At each end of a pneumatic slide's stroke, a hexagon screw head, 10 mm across flats, runs against this part in the moving end plate.

- Energy per stop: 0.2 J, while up to 471 N of thrust keeps pushing.
- Pocket in the plate: 12 mm across for the first 1.4 mm, then 12.8 mm across down to a flat floor at 6 mm. A small hole vents it.
- The struck face lies level with the plate's surface, because it sets the end of the stroke.
- It must stay in by itself and be replaceable by hand.
- The peak force should stay below about 1.5 kN.
- Quantity: 4,000 a year.

The disc has to give by about a millimetre and recover at every stroke, which suits TPU of about 95 Shore A. I use the pocket's whole 6 mm as spring length.

At 10 bar I estimate 1.2 mm of compression: 0.2 J plus 471 N x 1.2 mm is 0.77 J, an average of 640 N and a peak near 1.3 kN. That needs testing.

Rubber-like material must bulge to compress. So only the front is a full 12 mm across, guided by the throat. The stem behind it starts at 11.4 mm and tapers by 2°, which leaves at least 0.7 mm all round and also releases it from the mould. The stem stands on the pocket's floor, so the blow does not hang on the bead. That bead, 12.8 mm across and 0.7 mm thick, snaps in behind the throat and only keeps the disc from falling out.

The part in CadQuery (millimetres):

```python
"""Buffer disc. The bead's back lies at z = 0, with the head above it and the stem below."""

import cadquery as cq

BEAD = 0.4
BEAD_T = 0.7
BUFFER_D, BUFFER_T = 12, 6  # 95 Shore A: 0.2 J and the thrust at 10 bar press it in by a fifth
BUFFER_HEAD = 1.5  # guided in the pocket's throat
BUFFER_STEM_D, BUFFER_DRAFT = 11.4, 2  # the stem stands on the pocket's floor, with room to bulge

result = (
    cq.Workplane("XY")
    .circle(BUFFER_D / 2 + BEAD)
    .extrude(BEAD_T)
    .faces(">Z")
    .workplane()
    .circle(BUFFER_D / 2)
    .extrude(BUFFER_HEAD)
    .faces("<Z")
    .workplane()
    .circle(BUFFER_STEM_D / 2)
    .extrude(BUFFER_T - BEAD_T - BUFFER_HEAD, taper=BUFFER_DRAFT)
)
```
